- Closes a hand opening in the top of a dust hopper, through which blockages at the inlet are cleared.
- Datum: the middle of the opening, which is 160 × 234 mm.
- Around it stands a welded ring, 204 × 278 mm outside and 10 mm high, with tapped M6 holes at (±90, ±127).
- A 5 mm foam gasket lies on the ring. Spacers at the screws set it to 3.5 mm.
- The hopper runs at up to 5 kPa below the outside air and must not leak.
- It stands outdoors in rain, with damp grit inside, and is opened by hand after the screws are out.

Suction pulls on the opening with only 0.005 N/mm² × 160 × 234 mm = 187 N. Strength hardly matters; the seal does. The screws stand 254 mm apart along the long side, and the foam pushes up between them. A flat 6 mm plate stays stiff there; one of half the thickness would bow eight times as much and ease the foam.

Stainless 304 needs no paint that grit or a screwdriver could chip. The plate is 220 × 294 mm, so it overhangs the ring by 8 mm all round. That sheds rain past the gasket and gives fingers an edge to pull the lid off the foam.

Four 6.6 mm holes clear the M6 screws. Corners have an 8 mm radius. The laser cuts everything in one pass, and the tumbler breaks the edges that hands touch.

The model, in FreeCAD:

```python
"""Lid."""

import FreeCAD as App
import Part
from FreeCAD import Vector

SIDES = (-1, 1)
CLEAR = {3: 3.4, 4: 4.5, 5: 5.5, 6: 6.6, 8: 9, 10: 11, 16: 17.5}  # ISO 273 clearance holes
LID = (220, 294)
LID_T = 6
LID_SCREWS = [(a * (LID[0] / 2 - 20), b * (LID[1] / 2 - 20)) for a in SIDES for b in SIDES]
size = LID
t = LID_T
r = 8
holes = LID_SCREWS
hole = CLEAR[6]

plate = Part.makeBox(size[0], size[1], t, Vector(-size[0] / 2, -size[1] / 2, 0))
corners = [e for e in plate.Edges if e.BoundBox.ZLength > t / 2]
plate = plate.makeFillet(r, corners)

drills = [Part.makeCylinder(hole / 2, t + 2, Vector(x, y, -1)) for x, y in holes]

result = plate.cut(drills)
Part.show(result)
```
